An underwater propeller shaft of 18 mm has two face seals with oil between them, and this housing must contain the oil, hold the outer seal's fixed ring (33 mm in diameter, 7 mm long, from z 559) against 30 bar from aft, and carry the propeller's duct support with up to 650 N along the shaft. Counting z aft, it mates at z 526.5 with a 71 mm flange that has six M4 screws on a 63 mm circle (one at 35°, the rest at 60° steps from 90°) and a 41.96 mm O-ringed boss to z 535.5; the inner seal turns at 32 mm diameter to z 554.2, the outer one from z 566. The duct support has a 55 mm recess, seats at z 569 and brings seven M4 screws on a 45 mm circle from -52.8°, a fairing leaves 56 mm at the aft end and has 12 mm access holes at z 543 toward +y and -x, and 30 are needed a year at -5 to 40 °C.

Two chambers back to back, with a web between them, make this a turned part. The front one is the oil room, 38 mm across and ending at z 555.5, so the turning seal has 3 mm round it and 1.3 mm behind it.

The web is 3.5 mm thick and backs the outer seal's ring. Over its 8.5 mm overhang, 3 × 8.5² / 2 × 6 / 3.5² gives 53 MPa at full depth. Aft of the ring, the mouth opens to 35 mm for the outer seal.

Two M6 ports face the fairing's access holes, one to fill and one to vent. Their 12 mm flats seat sealed plugs. The room is filled only to four fifths, because the oil expands about 3% over the temperature range.

The body is 54.96 mm, which clears the fairing and centres the duct support. With zinc anodes protecting the stern, 316 stands in seawater uncoated, and it takes the seven M4 threads in its end face.

The model, in CadQuery:

```python
"""Seal carrier. Holds the outer face seal's seat and the oil between the two seals. Either seal alone bears the full depth.
The room is filled to four fifths: the air above the oil takes up its expansion."""

import math
import cadquery as cq


def circle_of(count, radius, start=0.0):
    """Places evenly spaced on a circle."""
    turns = [math.radians(start + 360 * k / count) for k in range(count)]
    return [(radius * math.cos(t), radius * math.sin(t)) for t in turns]


def keyed_circle(count, radius, start=0.0):
    """A bolt circle whose first hole stands 5 degrees on, so that its pieces fit one way only."""
    return circle_of(1, radius, start + 5) + circle_of(count, radius, start)[1:]


PILOT_PLAY = 0.04
EDGE = 0.5
SEAL_LEAD = (2, 1.15)
PITCH = {2.5: 0.45, 3: 0.5, 4: 0.7, 5: 0.8, 6: 1, 8: 1.25, 10: 1.5, 12: 1.75, 20: 2.5}
CLEARANCE = {2.5: 2.9, 3: 3.4, 4: 4.5, 5: 5.5, 6: 6.6, 8: 9}
OIL_AZIMUTHS, OIL_ACCESS_D = (180, 270), 12  # holes over the filling plug and the vent plug of the shaft seals
CARRIER_D, CARRIER_END_Z, CARRIER_FLANGE, CARRIER_SCREWS, CARRIER_MOUTH_D = 55, 569, (71, 531), keyed_circle(6, 31.5, 30), 35
SEAL_PLATE_Z = 526.5
SEAL_PLATE_BOSS = (42, 535.5)
FACE_SEATS = (SEAL_PLATE_Z, 559)
FACE_SEAT = (33, 7)
SEAL_WEB_D = 21
SEAL_FACES = [z + FACE_SEAT[1] for z in FACE_SEATS]
OIL_ROOM, OIL_PLUG = (38, 555.5), (543, 25.5)  # diameter, end; z, radius of the seat
VANE_COUNT = 7
VANE_START = -78.5
VANE_SCREWS = circle_of(VANE_COUNT, 22.5, VANE_START + 180 / VANE_COUNT)


def bore(d, z0, z1, at):
    """Cylinders along z, to be cut away."""
    return cq.Workplane("XY", origin=(0, 0, z0)).pushPoints(at).circle(d / 2).extrude(z1 - z0)


def tapped(m, face, depth, at):
    """Blind threads from the face at that z; depth is negative downward. The drill goes two pitches further."""
    end = face + depth
    drill = bore(m - PITCH[m], end, end + math.copysign(2 * PITCH[m], depth), at)
    return bore(m, face, end, at).union(drill)


def station(azimuth):
    """A plane on the shaft's axis at the oil plugs: it faces outward at that azimuth, counted from -y toward +x."""
    a = math.radians(azimuth)
    return cq.Plane(origin=(0, 0, OIL_PLUG[0]), xDir=(0, 0, 1), normal=(math.sin(a), -math.cos(a), 0))


body, (pilot, pilot_z) = CARRIER_D - PILOT_PLAY, SEAL_PLATE_BOSS

# half section as (radius, z)
section = [
    (pilot / 2 + SEAL_LEAD[1], SEAL_PLATE_Z),
    (CARRIER_FLANGE[0] / 2, SEAL_PLATE_Z),
    (CARRIER_FLANGE[0] / 2, CARRIER_FLANGE[1] - EDGE),
    (CARRIER_FLANGE[0] / 2 - EDGE, CARRIER_FLANGE[1]),
    (body / 2, CARRIER_FLANGE[1]),
    (body / 2, CARRIER_END_Z - EDGE),
    (body / 2 - EDGE, CARRIER_END_Z),
    (CARRIER_MOUTH_D / 2 + EDGE, CARRIER_END_Z),
    (CARRIER_MOUTH_D / 2, CARRIER_END_Z - EDGE),
    (CARRIER_MOUTH_D / 2, SEAL_FACES[1]),
    (FACE_SEAT[0] / 2 + EDGE, SEAL_FACES[1]),
    (FACE_SEAT[0] / 2, SEAL_FACES[1] - EDGE),
    (FACE_SEAT[0] / 2, FACE_SEATS[1]),
    (SEAL_WEB_D / 2, FACE_SEATS[1]),
    (SEAL_WEB_D / 2, OIL_ROOM[1]),
    (OIL_ROOM[0] / 2, OIL_ROOM[1]),
    (OIL_ROOM[0] / 2, pilot_z + 0.5),
    (pilot / 2, pilot_z + 0.5),
    (pilot / 2, SEAL_PLATE_Z + SEAL_LEAD[0]),
]

carrier = (
    cq.Workplane("XZ")
    .polyline(section)
    .close()
    .revolve(360, (0, 0), (0, 1))
    .cut(bore(CLEARANCE[4], SEAL_PLATE_Z, CARRIER_FLANGE[1], CARRIER_SCREWS))
    .cut(tapped(4, CARRIER_END_Z, -10.5, VANE_SCREWS))
)

for azimuth in OIL_AZIMUTHS:
    port = cq.Workplane(station(azimuth)).circle(6 / 2).extrude(OIL_PLUG[1])
    access = (
        cq.Workplane(station(azimuth))
        .workplane(offset=OIL_PLUG[1])
        .circle(OIL_ACCESS_D / 2)
        .extrude(CARRIER_D - OIL_PLUG[1])
    )
    carrier = carrier.cut(port).cut(access)

result = carrier
```
